Design the piece that turns and locks the adjusting axle of crimping pliers, 10,000 a year.

- The axle's end is 7.4 mm in diameter with two flats 4.4 mm apart, and stands 1.52 mm out of the frame plate.
- An M3 button-head screw, head 5.7 mm, locks the piece. It can go into either of two tapped holes, both 10 mm from the axle's centre and 54° apart. Its shank is 4 mm long and the plate 2.66 mm thick.
- The axle must lock in steps of 10° or finer, all the way round.
- Torque from the axle: up to 10.7 N·m before friction.
- A user resets it with the screw out, by finger.

Steps of 10° would need 36 notches, far too fine for a 3 mm screw at a 10 mm radius. Ten notches at 36° do it instead. The second hole is one and a half notches away, which halves the step to 18°. The notches are skewed to the slot by five eighths of a pitch, so turning the wheel over halves it again, to 9°.

Each notch is 3.2 mm wide and takes the shank, while the screw's head spans it and clamps the rim. The wheel is about 22 mm across, and its edge serves as a finger grip.

At full torque the screw presses a tooth with about 1.07 kN. The rounded notch floors keep the teeth at least 2.8 mm wide. The notch walls slant 18° to a tooth's middle line, so the push crosses that line 1.7 mm outside the most stressed section, which is 3.1 mm wide. Bending there is near 700 MPa, and the outward part of the push adds 70 MPa of tension, so C45 strip is hardened and tempered to at least 40 HRC, where it yields at about 1,000 MPa.

At 1.52 mm thick, level with the axle's end, it leaves the screw 2.5 mm of thread. It is pierced and blanked in one die.

The model, in CadQuery:

```python
"""Setting wheel."""

import math

import cadquery as cq


def swung(x, y, angle):
    a = math.radians(angle)
    return x * math.cos(a) - y * math.sin(a), x * math.sin(a) + y * math.cos(a)


SCREW_R = 10
WHEEL_R, WHEEL_T, WHEEL_BORE, WHEEL_SLOT, WHEEL_NOTCHES, NOTCH_R = 11, 1.52, 7.6, 4.5, 10, 1.6
WHEEL_PITCH = 360 / WHEEL_NOTCHES
WHEEL_SKEW = WHEEL_PITCH * 5 / 8  # of the notches to the flats: turned over, the wheel gives quarter steps
WHEEL_NOTCH = [(WHEEL_R, -NOTCH_R), (SCREW_R - NOTCH_R, -NOTCH_R), (SCREW_R - NOTCH_R, NOTCH_R), (WHEEL_R, NOTCH_R)]
WHEEL_OUTLINE = [swung(x, y, k * WHEEL_PITCH + WHEEL_SKEW) for k in range(WHEEL_NOTCHES) for x, y in WHEEL_NOTCH]
TIP_FILLET, ROOT_FILLET = 0.5, 1.4


def axis_distance(edge):
    return math.hypot(edge.Center().x, edge.Center().y)


wheel = (
    cq.Workplane("XY")
    .polyline(WHEEL_OUTLINE)
    .close()
    .extrude(WHEEL_T)
)
wheel = wheel.edges("|Z").filter(lambda e: axis_distance(e) > SCREW_R).fillet(TIP_FILLET)
wheel = wheel.edges("|Z").filter(lambda e: axis_distance(e) < SCREW_R).fillet(ROOT_FILLET)

# round bore with two flats
bore = (
    cq.Workplane("XY")
    .circle(WHEEL_BORE / 2)
    .extrude(WHEEL_T)
    .intersect(cq.Workplane("XY").rect(WHEEL_R, WHEEL_SLOT).extrude(WHEEL_T))
)

result = wheel.cut(bore)
```
